Behind a transformer room's double doors stand two guard gates. This post carries the right one and closes the gap beside it.

- Datum: the doorway's middle, the wall's outer face and the sill.
- Hinge pins: 765 mm to the right, 176 mm deep, at heights 300 and 1,600. The gate is 745 mm wide, weighs 11 kg and shuts against a face 200 mm deep.
- Doorway's jamb: its lip starts 875 mm to the right; the lip's back is 34 mm deep.
- No hand may pass between gate and jamb.
- Below: a beam, level with the sill, reaches 65 mm deep. The steel floor behind it is 5 mm lower.
- Above: a tube 60 mm deep and 40 mm high lies on the post at height 1,800, from depth 200.
- An M18 sensor looks at the gate from 730 mm to the right, at height 1,760.
- 300 a year.

One folded sheet can be post, gate stop and side guard together. The face is 193 mm wide, from 700 to 893 mm, so the shut gate overlaps it by 58 mm. From its outer edge a leg runs 166 mm forward to the back of the jamb's lip. That leg leaves no way round the gate, and the weld to the jamb steadies the post. A third leg, 50 mm deep, runs back from the inner edge; it stiffens the face and helps to carry the tube.

The gate loads it lightly: 110 N x 380 / 1,300 is a pull of 32 N at each hinge. I use 3 mm S235, which also takes the hinges' welds.

The post stands on the floor, 5 mm below the sill, so the forward leg is notched at its foot and clears the beam by 2 mm. An 18.5 mm hole takes the sensor.

At 300 a year, laser cutting and two bends need no tools of their own.

CAD program (OpenSCAD, mm):

```openscad
// Gate post right. x runs from the doorway's middle and z from the sill;
// y runs inward from the face that the gate shuts against, 200 mm behind the wall's outer face.

$fn = 96;

BASE_H = 160;
FRAME_T = 3;
FLOOR_T = 3;
FRAME_R = 5;
REBATE = 31;
BEAM_W = 65;
BEAM_T = 8;
JOIST_TOP = BASE_H - BEAM_T;
FLOOR_Z = JOIST_TOP + FLOOR_T;
GATE_Y = 200;
GATE_Z = 950;
GATE_H = 1700;
GATE_POST = [700, 890];
GATE_SENSOR = [730, 1760];

inner = GATE_POST[0];
outer = GATE_POST[1];
foot = FLOOR_Z - BASE_H;
top = GATE_Z + GATE_H / 2;
eps = 0.01;

function arc(centre, radius, start, end, steps = $fn / 4) =
    [for (i = [0:steps])
        let (angle = start + (end - start) * i / steps)
        centre + radius * [cos(angle), sin(angle)]];

// Section of bent sheet.
module section() {
    outside_r = FRAME_R + FRAME_T;
    inner_bend = [inner + outside_r, outside_r];
    outer_bend = [outer - FRAME_R, -FRAME_R];
    end_y = REBATE + FRAME_T - GATE_Y;

    polygon(concat(
        [[inner, 50]],
        arc(inner_bend, outside_r, 180, 270),
        arc(outer_bend, FRAME_R, 90, 0),
        [[outer, end_y], [outer + FRAME_T, end_y]],
        arc(outer_bend, outside_r, 0, 90),
        arc(inner_bend, FRAME_R, 270, 180),
        [[inner + FRAME_T, 50]]
    ));
}

difference() {
    translate([0, 0, foot])
        linear_extrude(top - foot)
            section();

    translate([inner, -GATE_Y, foot - eps])
        cube([outer + FRAME_T - inner + eps, BEAM_W + 2, 2 - foot + eps]);

    translate([GATE_SENSOR[0], -eps, GATE_SENSOR[1]])
        rotate([-90, 0, 0])
            cylinder(d = 18.5, h = FRAME_T + 2 * eps);
}
```
